- Function: the closing edge of one grapple jaw. It carries two replaceable teeth and meets the other jaw's lip edge to edge.
- Side plates: 350 apart inside, 370 outside. They offer a seat 146 long, which starts at the end of the jaw's back plate and lies 19 below that plate's outer face. The lips meet 160 from that same end.
- Teeth: 66 wide, centred 152 either side of the middle, lying on the outer face. Each has two holes 50 apart, centred in the lip's height, for M16 x 30 screws whose heads sit 11 above the face.
- Load: 17.5 kN square to the face, at a tooth's tip or anywhere on the edge.
- The jaw may be 450 wide. Stones slide over the inner face, so nothing may stand out there.
- Output: 200 a year.

The edge scrapes on stone, so I use 450 HB wear steel, cut by laser to 160 x 392 and 20 thick, so that it stands 1 mm proud of the back plate. With 17.5 kN in the middle, as a beam between the side plates, it sees 17.5 x 350 / 4 = 1,530 N m, or about 145 MPa.

The 392 width passes the side plates by 11 mm at each end. That covers the teeth's outer edges and leaves a corner for the weld.

Nuts inside would catch stone, so the screws go into tapped holes. Each hole is opened to 17.5 for the first 5 mm. The screw then stretches over 11 + 5 = 16 mm, which keeps its preload better under knocks, and still has 13.5 mm of thread. It ends 1 mm short of the inner face.

The model, in FreeCAD:

```python
"""Twin lip."""

import math

import FreeCAD as App
import Part
from FreeCAD import Vector

LIP_W = 392
LIP_H = 160
LIP_T = 20
TOOTH_Y, TOOTH_PITCH, TOOTH_SCREW = 152, 50, 16
TOOTH_RELIEF, DRILL_POINT = 5, 118   # the lip's thread starts this far under the tooth, so that a screw stretches over its own diameter
CLEARANCE = {6: 6.6, 8: 9, 10: 11, 12: 13.5, 16: 17.5}
DOWN = Vector(0, 0, -1)


def tooth_holes(teeth):
    return [(x, y) for y in teeth for x in (-TOOTH_PITCH / 2, TOOTH_PITCH / 2)]


teeth = (-TOOTH_Y, TOOTH_Y)

plate = Part.makeBox(LIP_H, LIP_W, LIP_T, Vector(-LIP_H / 2, -LIP_W / 2, 0))
relief_radius = CLEARANCE[TOOTH_SCREW] / 2
cone_height = relief_radius / math.tan(math.radians(DRILL_POINT / 2))
for x, y in tooth_holes(teeth):
    top = Vector(x, y, LIP_T)
    relief_floor = Vector(x, y, LIP_T - TOOTH_RELIEF)
    plate = plate.cut(Part.makeCylinder(TOOTH_SCREW / 2, LIP_T, top, DOWN))   # M16
    plate = plate.cut(Part.makeCylinder(relief_radius, TOOTH_RELIEF, top, DOWN))
    plate = plate.cut(Part.makeCone(relief_radius, 0, cone_height, relief_floor, DOWN))

result = plate
Part.show(result)
```
